- Holds a swing arm at its distance from a ball bearing on the hinge shaft of a gripper's jaw.
- Datum: the bearing's outer side face, on the shaft's axis.
- Shaft: 25 mm.
- Bearing: 25 x 47 x 12 mm, sealed. Only its inner ring turns with the shaft; that ring is 32 mm across at its face, and the seal begins just outside.
- The bearing's housing surrounds the first 8 mm with a 40 mm bore and stands still.
- The swing arm's face lies at 27 mm.
- An M8 screw in the shaft's end clamps arm, spacer and inner ring together with about 17 kN.
- Corrosive dust; the jaw swings 53° for each sack.
- 1,200 a year.

The clamp force runs through this ring, so it has to press squarely on the bearing's inner ring and on nothing else. Its outside is therefore 32 mm, the same as the ring's face. A larger one would rub on the seal. It also runs 4 mm clear of the housing's bore.

The 25.1 mm bore slides over the shaft without a fit to hold. With its edges broken by 0.5 mm, each end face keeps (31² - 26.1²) x π / 4 = 220 mm² of steel, and 17 kN presses on it with 77 MPa. C45 bears that easily.

Only the 27 mm length matters for position, so tube is turned and parted off with both faces square. The edges are broken by 0.5 mm so that no burr keeps a face from lying flat. Zinc plating protects it from the dust and is thin enough not to upset the length.

CAD program (FreeCAD, mm):

```python
"""Jaw spacer."""

import FreeCAD as App
import Part
from FreeCAD import Vector

JAW_BEARING = (25, 47, 12)
JAW_SHOULDER = 129
SWING_X = 168


def bush(inner, outer, length, edge=0.5):
    body = Part.makeCylinder(outer / 2, length).cut(Part.makeCylinder(inner / 2, length))
    rims = [e for e in body.Edges if isinstance(e.Curve, Part.Circle)]
    return body.makeChamfer(edge, rims)


JAW_JOURNAL = JAW_BEARING[0]

result = bush(JAW_JOURNAL + 0.1, 32, SWING_X - JAW_SHOULDER - JAW_BEARING[2])
Part.show(result)
```
